Design the piece that sets the height of a punch holder under a press brake beam. It lies between the flat beam and a body 150 mm long and 29 mm deep, whose top slopes 1 in 32 and falls to the right. At the lowest setting the gap at the body's middle is 16.9 mm. The full 150 kN bending load passes through. The operator slackens one M10 screw, taps the piece sideways and reads the height to 0.1 mm against the right-hand edge of a plate in front, 75 mm from the body's middle. The screw comes from the front, reaches 19 mm in, 8.7 mm below the beam, and can move 15.5 mm each way from the middle; the lowest setting is at its right-hand end. At least 0.6 mm of height is wanted, in oil and scale.

The slope is given, so 31 mm of screw travel makes 31 / 32 = 0.97 mm of height. The wedge is C45, milled and engraved, then ground on a sine fixture so that its top stays parallel to the beam.

It is 170 mm long and tapers from 20 to 14.7 mm. At either end of its travel it still covers over 140 mm of the body, and one end stands out 25 mm for tapping. The M10 thread goes right through at mid-length, with about 3.6 mm of metal above and below it.

The scale is on the front face. Ticks sit 1.6 mm apart, which is 0.05 mm of height, and every second one is long, so the long ticks count tenths. The first is 59.5 mm from the middle, where it meets the plate's edge at the lowest setting. Fifteen ticks cover 0.7 mm. They are only 0.2 mm deep. All outer edges are chamfered 1 mm, so tapping does not raise a burr on a seating face.

CAD program (build123d, mm):

```python
"""Wedge. Origin: middle of its top front edge, 15.5 to the right of the body's middle at the lowest setting."""

from build123d import *

LENGTH = 150
EDGE = 1
HEIGHT, DEPTH = 100, 29  # underside of the body to beam, at the lowest setting; body and wedge, front to back
M10 = 10
M10_CLEAR = 11
WEDGE_L, WEDGE_H, SLOPE = 170, 20, 1 / 32
WEDGE_X = 15.5  # set to zero on its scale
TICKS, TICK_LONG, TICK_SHORT, TICK_DEPTH = 15, 5.5, 3, 0.2
TICK_ENDS = [(LENGTH / 2 - WEDGE_X + i * 0.05 / SLOPE, -(TICK_SHORT if i % 2 else TICK_LONG)) for i in range(TICKS)]
SLOT_Z = 91.5
SLOT_W = M10_CLEAR
WEDGE_PLAY = 0.25
WEDGE_HOLE_Z = SLOT_Z + (SLOT_W - M10) / 2 - WEDGE_PLAY - WEDGE_X * SLOPE - HEIGHT


def front(y):
    """Plane at y that faces the operator; a sketch's x, y are x, z."""
    return Plane.XZ.offset(-y)


def drill(points, d, y0, y1):
    """Holes along y in the part that is being built."""
    with Locations(*[(x, (y0 + y1) / 2, z) for x, z in points]):
        Cylinder(d / 2, abs(y1 - y0), rotation=(90, 0, 0), mode=Mode.SUBTRACT)


def wedge_outline(stock=0):
    with BuildSketch() as outline:
        x, low = WEDGE_L / 2, -WEDGE_H - stock
        Polygon((-x, stock), (-x, low + WEDGE_L * SLOPE), (x, low), (x, stock), align=None)
        chamfer(vertices(), EDGE + stock)
    return outline.sketch


with BuildPart() as wedge:
    with BuildSketch(front(DEPTH)):
        add(wedge_outline())
    extrude(amount=DEPTH)
    chamfer(faces().filter_by(Axis.Y).edges(), EDGE)
    drill([(0, WEDGE_HOLE_Z)], M10, 0, DEPTH)
    for x, z in TICK_ENDS:  # engraved scale
        with BuildSketch():
            with Locations((x, 0)):
                RegularPolygon(TICK_DEPTH, 4)
        extrude(amount=z, mode=Mode.SUBTRACT)

result = wedge.part
```
